A clear PET tub of pipette tips has to be closed against dust and opened once, by hand. Its flat flange measures 148 x 128 mm with 8 mm corner radii, and nothing may stick out beyond it. The closure is bonded in a closed band 3.5 mm wide, whose outer edge lies about 6 mm inside the flange's edge, or 10 mm at the corners; the bond parts at 0.6 N per mm. The tips end 0.55 mm below the flange's top, and when the pack is upside down they and their plate rest on the closure with 0.43 N. Opening may take up to 15 N. Storage reaches 50 °C, and 1,000,000 are used a year.

The closure has to bend back on itself as it is pulled, yet never tear before the bond parts. PET film 0.1 mm thick does both: at about 55 MPa it bears 5.5 N per mm, nine times what the bond needs. It also suits the tub's own polymer and the storage heat, and carries the 0.43 N of an upturned pack easily.

Bare film would miss the bond: PET film by itself either does not stick to the tub or welds to it and no longer peels. So the film is ordered with a peelable heat-seal lacquer, 0.006 mm thick, on its underside, of a grade that parts from PET at the 0.6 N per mm. A hot tool melts the lacquer, not the PET, onto the flange along the 3.5 mm band, so the lacquered side has to face down.

The outline follows the flange exactly, 148 x 128 mm with 8 mm corners. Nothing overhangs to catch in a carton, and the unbonded margin, widest at the corners, gives the fingers their start without a separate pull tab. A flat shape with round corners is cut from the web in one stroke of a steel-rule die.

The model, in OpenSCAD:

```openscad
// Lid.

$fn = 96;

FLANGE_L = 148;
FLANGE_W = 128;
FLANGE_R = 8;
FILM = 0.1;  // PET; the 0.006 of peelable lacquer on its underside (z = 0) is not drawn

linear_extrude(height = FILM)
    offset(r = FLANGE_R)
        square([FLANGE_L - 2 * FLANGE_R, FLANGE_W - 2 * FLANGE_R], center = true);
```
